A coil spring pushes a furnace door's latch down, and its upper end needs something to push against. That is this part. It sits on the side wall of the door's inner pan, which is stainless sheet.

Take the wall's face and the spring's axis as datums. The axis is vertical, 9.5 out from the wall. The spring is 9 across, and its upper end must bear at a fixed height. The wall is flat from 5 behind the axis, where it ends, to 7.5 in front, and runs on for 19 above the spring's end. The door's skin is 19 out from the wall.

The latch's peg runs up inside the spring. It is 3 wide along the wall and 6 thick, stands 4 above the spring's end, and rises another 5.5 when the latch is lifted. Latch, peg and spring are fitted together, sideways toward the wall.

Spring force is 12 N at rest and 19 N lifted. 200 a year, please.

An angle is enough: a foot on the wall and a shelf over the spring. I cut it by laser from 1.21 stainless 304, bend it once and weld it to the pan.

The shelf is 12 wide and reaches 15.5 from the wall, so it covers the 9 mm spring, whose far side is at 14, and stays clear of the skin. The foot rises 14 from the shelf, away from the spring, and gives the weld a flat face; it overhangs the wall's rear edge by 1.

The peg must pass through the shelf, yet it arrives from the side with the spring already on it. A closed hole would not let it in. So the shelf has a slot, 3.6 wide, open at its outer end: 0.3 clear on each side of the peg, and 0.5 at the slot's root.

Bending is greatest where the shelf turns into the foot: 19 x 8.9 / (12 x 1.21² / 6) = 58 N/mm², which leaves ample margin in 304.

The model, in CadQuery:

```python
"""Spring seat. Angle on the pan's side wall; the origin is on that wall, beside the spring's axis and level with its upper end. z points away from the wall, and y up."""

import cadquery as cq

T_BASE = 1.21
TUBE_X = 47
CAVITY_W = 360
SEAL_LAP = 9
CHOKE_W = 13
SEAL_L = CAVITY_W + 2 * SEAL_LAP
PAN_L = SEAL_L + 2 * CHOKE_W
PAN_X0 = TUBE_X - PAN_L / 2
LATCH_X = -164.5
LATCH_T = 6
SPRING_PEG_W = 3
SPRING_SEAT_W = 12
SPRING_SEAT_FOOT = 14


def angle(foot, height, width, t):
    """A sheet on z = 0 with a square bend of inside radius t and a leg along z. foot and height are outside sizes."""
    return (
        cq.Workplane("YZ")
        .moveTo(foot, 0)
        .lineTo(2 * t, 0)
        .tangentArcPoint((0, 2 * t), relative=False)
        .lineTo(0, height)
        .lineTo(t, height)
        .lineTo(t, 2 * t)
        .tangentArcPoint((2 * t, t), relative=False)
        .lineTo(foot, t)
        .close()
        .extrude(width / 2, both=True)
    )


reach, half, slot = PAN_X0 - LATCH_X, SPRING_SEAT_W / 2, SPRING_PEG_W / 2 + 0.3
slot_z = reach - LATCH_T / 2 - 0.5

seat = angle(SPRING_SEAT_FOOT, reach + half, SPRING_SEAT_W, T_BASE)
seat = seat.cut(
    cq.Workplane("XY", origin=(0, 0, slot_z))
    .box(2 * slot, T_BASE, reach + half - slot_z, centered=(True, False, False))
)

result = seat
```
